Vaccine leaves the syringe through this piece, which takes the needle's ISO 80369-7 taper and also stops the outlet valve's ball. With the tip as datum and lengths running back, a nut with a 10 mm bore presses on it at 9 mm, the barrel's end face stands at 12.5 mm, and behind that face lie a gland of 7.4 mm bore and 2.5 mm length for a 5 × 1.5 O-ring and then a chamber 5.2 mm wide. There a 4.5 mm ball rests with its centre at 20.3 mm, pressed by a coil 3.1 mm across and 4.5 mm long; it may move forward by less than 1 mm, without crushing the coil, and liquid must still pass. Every year 100,000 are needed, free of brass and fit for boiling.

This piece is wetted and its taper must keep its size, so it is turned from 316 stainless bar. The taper is 3.96 mm at the tip and widens by 0.06 mm per mm, to 4.5 mm at 9 mm, with a 1.6 mm bore.

A 9.9 mm flange from 9 to 12.5 mm is clamped between nut and barrel. Behind it a 5 mm pilot carries the O-ring; the gland leaves 1.2 mm for a 1.5 mm cord, a squeeze of 20%.

The pilot's end holds the coil in a pocket 3.3 mm wide and 3.9 mm deep. Its rim, at 17.9 mm, catches the ball after 0.87 mm, when the coil is still 3.6 mm long and open. The ball would then close the pocket, so a slot 2 mm wide is milled across the rim, 2.5 mm deep. It ends at 15.4 mm, behind the gland's end at 15.0 mm, and so does not cut the seal's seat. Tumbling removes the burrs.

The part in CadQuery (millimetres):

```python
"""Luer cone."""

import cadquery as cq

BARREL_X = 23.5
NOSE_SPIGOT = 11
LUER_D = 3.96
LUER_TAPER = 0.06
LUER_L = 9
LUER_BORE = 1.6
CONE_FLANGE_D = 9.9
PILOT_D = 5
PILOT_L = 5.4
SEAL_X = BARREL_X - NOSE_SPIGOT
CHAMBER_D = 5.2
POCKET_D = 3.3
POCKET_L = 3.9
BYPASS_W, BYPASS_DEPTH = 2, 2.5  # a slot across the pocket's rim leads the liquid past the open ball
OUTLET_FLOOR = SEAL_X + PILOT_L - POCKET_L

cone = (
    cq.Workplane("XY")
    .polyline([
        (0, LUER_BORE / 2),
        (0, LUER_D / 2),
        (LUER_L, (LUER_D + LUER_TAPER * LUER_L) / 2),
        (LUER_L, CONE_FLANGE_D / 2),
        (SEAL_X, CONE_FLANGE_D / 2),
        (SEAL_X, PILOT_D / 2),
        (SEAL_X + PILOT_L - 0.3, PILOT_D / 2),
        (SEAL_X + PILOT_L, PILOT_D / 2 - 0.3),
        (SEAL_X + PILOT_L, POCKET_D / 2),
        (OUTLET_FLOOR, POCKET_D / 2),
        (OUTLET_FLOOR, LUER_BORE / 2),
    ])
    .close()
    .revolve(360, (0, 0, 0), (1, 0, 0))
)

# the bypass ends short of the nose seal
bypass = (
    cq.Workplane("YZ")
    .workplane(offset=SEAL_X + PILOT_L)
    .rect(BYPASS_W, CHAMBER_D)
    .extrude(-BYPASS_DEPTH)
)

result = cone.cut(bypass)
```
